This plate closes a quadcopter's body and is the bed for its battery. Datum on the centre line, nose toward -x, in mm.

It rests on eight standoffs, 5 across, M3: (-97, ±13.5), (-56, ±13.5), (3.5, ±15.5), (92.5, ±10.5). Two camera cheeks, 2 thick with inner faces at y = ±9.5, each push a tab 11.96 long into it, centred on x = -76.5, and must not rock.

The pack, 135 x 44, lies lengthways from x = -50 back on a soft pad, held by two 20 wide straps that loop round the plate. At full thrust it presses with 35 N. An antenna bracket hooks on the plate's edge at x = 3.5, y = -19.5. A warm video transmitter lies 11 below, centred on x = 58, and bare circuit boards lie under the front half.

300 a year. Every gram up here counts.

The plate carries the battery but no rotor thrust, so it needn't be metal. Phenolic laminate has half the density of aluminium and doesn't conduct, which suits a lid over bare boards. It is 2 mm thick and routed.

The longest span is 89 mm, between the standoffs at x = 3.5 and 92.5. Taken as a simple beam under 35 / 135 = 0.26 N/mm, the moment is 0.26 x 89² / 8 = 257 N mm. Beside the two vents 19 mm of width is left, so the stress is 257 / 12.7 = 20 MPa, well within the laminate's strength.

Hexagonal windows lighten the bed where the plate is 39 mm wide, and two long vents lie over the transmitter. Their corners are rounded to 1.2 mm for the cutter. The cheek slots are 12.0 mm long, with reliefs across their ends that let the tabs' square ends seat. The sides are straight at y = ±19.5 where the bracket hooks on.

The model, in FreeCAD:

```python
"""Top plate."""

import math
import FreeCAD as App
import Part
from FreeCAD import Vector

TOP_T = 2
NOSE_X, CAGE_X, CAGE_Y = -97, -56, 13.5
MID_X, MID_Y = 3.5, 15.5
TAIL_X, TAIL_Y = 92.5, 10.5
M3_CLEAR = 3.2
INSIDE_R = 1.2
TOP_HALF = 19.5
TOP_EDGE = [(-93.5, 0, 3), (-102, 10.5, 4), (-102, 18.5, 4.5), (-91, 18.5, 8), (-87, 17.5, 8), (-66, 17.5, 8), (-60, TOP_HALF, 10), (32, TOP_HALF, 10), (48, 15, 10), (76, 15, 2), (78, 13.5, 2), (85, 13.5, 4), (88, 15, 4), (97, 15, 4.4), (97, 6, 3), (94.5, 3, 3)]
HEX_X, HEX_STEP, HEX_ACROSS, HEX_R, HEX_ROWS = -46.5, 9.9, 11.2, 4.1, 9
VENT_X, VENT_Y, VENT_L, VENT_W = 60.5, 6, 30, 5.5
CAMERA_W = 19
TAB_X = -76.5
TAB_L = 12
SLOT_W = 2.2


def outline(corners):
    """A flat face through corners (x, y, radius), each rounded by a tangent arc."""
    points, arcs = [Vector(x, y, 0) for x, y, _ in corners], []
    for k, (corner, (_, _, radius)) in enumerate(zip(points, corners)):
        back = (points[k - 1] - corner).normalize()
        on = (points[(k + 1) % len(points)] - corner).normalize()
        half_turn = math.acos(max(-1, min(1, -back.dot(on)))) / 2
        run = radius * math.tan(half_turn)
        middle = corner + (back + on).normalize() * (radius / math.cos(half_turn) - radius)
        arcs.append((corner + back * run, middle, corner + on * run))
    edges = []
    for a, b in zip(arcs, arcs[1:] + arcs[:1]):
        edges.append(Part.Arc(*a).toShape())
        edges.append(Part.LineSegment(a[2], b[0]).toShape())
    return Part.Face(Part.Wire(edges))


def both_sides(half):
    return half + [(x, -y, r) for x, y, r in reversed(half) if y]


def pair(x, y):
    return [(x, -y), (x, y)]


CAGE_POSTS = pair(NOSE_X, CAGE_Y) + pair(CAGE_X, CAGE_Y)
DECK_POSTS = pair(MID_X, MID_Y) + pair(TAIL_X, TAIL_Y)
HEXES = [(HEX_X + HEX_STEP * row, HEX_ACROSS * k) for row in range(HEX_ROWS) for k in ((0,) if row in (0, HEX_ROWS - 1) else (-0.5, 0.5) if row % 2 else (-1, 0, 1))]


def tab_slots():
    """Square-ended by a cutter relief across each end; the inner wall lies on the cheek"""
    r = SLOT_W / 2
    relief_x = (TAB_L - SLOT_W) / 2
    outer, inner = relief_x + r, relief_x - r
    faces = []
    for x, y in pair(TAB_X, (CAMERA_W + SLOT_W) / 2):
        def at(dx, dy):
            return Vector(x + dx, y + dy, 0)

        edges = [
            Part.Arc(at(outer, r), at(relief_x, 2 * r), at(inner, r)),
            Part.LineSegment(at(inner, r), at(-inner, r)),
            Part.Arc(at(-inner, r), at(-relief_x, 2 * r), at(-outer, r)),
            Part.LineSegment(at(-outer, r), at(-outer, -r)),
            Part.Arc(at(-outer, -r), at(-relief_x, -2 * r), at(-inner, -r)),
            Part.LineSegment(at(-inner, -r), at(inner, -r)),
            Part.Arc(at(inner, -r), at(relief_x, -2 * r), at(outer, -r)),
            Part.LineSegment(at(outer, -r), at(outer, r)),
        ]
        faces.append(Part.Face(Part.Wire([e.toShape() for e in edges])))
    return faces


def battery_bed_windows():
    faces = []
    for x, y in HEXES:
        angles = [math.radians(60 * k) for k in range(6)]
        faces.append(outline([(x + HEX_R * math.cos(a), y + HEX_R * math.sin(a), INSIDE_R) for a in angles]))
    for x, y in pair(VENT_X, VENT_Y):
        signs = [(-1, -1), (1, -1), (1, 1), (-1, 1)]
        faces.append(outline([(x + i * VENT_L / 2, y + j * VENT_W / 2, INSIDE_R) for i, j in signs]))
    return faces


up = Vector(0, 0, TOP_T)
plate = outline(both_sides(TOP_EDGE)).extrude(up)
holes = [face.extrude(up) for face in battery_bed_windows() + tab_slots()]
holes += [Part.makeCylinder(M3_CLEAR / 2, TOP_T, Vector(x, y, 0)) for x, y in CAGE_POSTS + DECK_POSTS]

result = plate.cut(holes)
Part.show(result)
```
